Design the renewable working face for the upper plate of a double-side lapping machine, an iron ring of 485.4 mm outside and 172.7 mm inside diameter that turns at up to 58 rpm on five wafers of 150 mm. Up to 250 ml/min of alumina or ceria slurry, pH 7 to 11 and 20 to 35 °C, arrives through twelve 6 mm holes in the plate: six on a 296 mm circle at 0, 60, 120 degrees and so on, and six on a 344 mm circle, turned by 30 degrees. The part presses with up to 13.8 kPa at a friction of 0.5, must spread the slurry over the wafers and let go of them when the plate rises, and is changed by the user; the new machines take 25 a year.

A flat polyurethane pad, 1.5 mm thick, covers the whole plate and has a 7 mm hole at each of the plate's twelve. Adhesive is enough to hold it, as the drag is only 0.5 × 13.8 = 7 kPa, and a worn pad can be peeled off.

A smooth pad would hold a wafer by suction and leave the slurry near the holes. The working face therefore has a square grid of grooves, 1.5 mm wide at 44 mm pitch. At least three grooves in each direction always cross a 150 mm wafer. They run out at the pad's edges, so air gets in behind the wafer when the plate rises. All twelve holes open straight into a groove. That is why they are 7 mm wide: at the plate's 6 mm, four of them would stop 0.08 mm short of one, and so thin a wall would tear off into the slurry. At 7 mm these four reach 0.4 mm into the groove.

The grooves take only about 7% of the face. They are 0.6 mm deep, so 0.9 mm of pad remains beneath and it comes off in one piece.

Outline and holes are laser-cut from pad stock, and the grooves are routed. Neither needs a mould, which 25 a year would not repay.

CAD program (build123d, mm):

```python
"""Upper pad, drawn upside down: the glued face lies at z = 0, and the grooved working face looks up."""

from build123d import *

PLATE_OD = 485.4
PLATE_ID = 172.7
PAD_T = 1.5
PAD_LINES, PAD_GRID, PAD_GROOVE_W, PAD_GROOVE_DEPTH = 11, 44, 1.5, 0.6
FEED_HOLES = 6
PAD_HOLE_D = 7  # wider than the plate's 6, so that every hole opens into a groove
FEED_CIRCLES = (296, 344)


def level(z):
    return Pos(0, 0, z)


def circle(frame, count, d, start=0):
    return [frame * Rot(0, 0, start + 360 * k / count) * Pos(d / 2, 0, 0) for k in range(count)]


def raised(frames, z):
    return [frame * level(z) for frame in frames]


FEED_WAYS = [at for k, d in enumerate(FEED_CIRCLES) for at in circle(Location(), FEED_HOLES, d, k * 180 / FEED_HOLES)]
PAD_GROOVES = [Rot(0, 0, turn) * Pos(0, (k - PAD_LINES // 2) * PAD_GRID, 0) for turn in (0, 90) for k in range(PAD_LINES)]
LOW = (Align.CENTER, Align.CENTER, Align.MIN)
CUT = Mode.SUBTRACT


def disc(d, start, end, mode=Mode.ADD, at=(Location(),)):
    with Locations(*raised(at, start)):
        Cylinder(d / 2, end - start, align=LOW, mode=mode)


def bore(d, start, end, at=(Location(),)):
    disc(d, start, end, CUT, at)


def pad(width, height, start, end, radius=0, mode=Mode.ADD, at=(Location(),)):
    with BuildSketch(*raised(at, start)) as sketch:
        RectangleRounded(width, height, radius) if radius else Rectangle(width, height)
    extrude(sketch.sketch, end - start, mode=mode)


def grooved_pad():
    disc(PLATE_OD, 0, PAD_T)
    bore(PLATE_ID, 0, PAD_T)
    pad(PLATE_OD, PAD_GROOVE_W, PAD_T - PAD_GROOVE_DEPTH, PAD_T, mode=CUT, at=PAD_GROOVES)


with BuildPart() as upper_pad:
    grooved_pad()
    bore(PAD_HOLE_D, 0, PAD_T, FEED_WAYS)

result = upper_pad.part
```
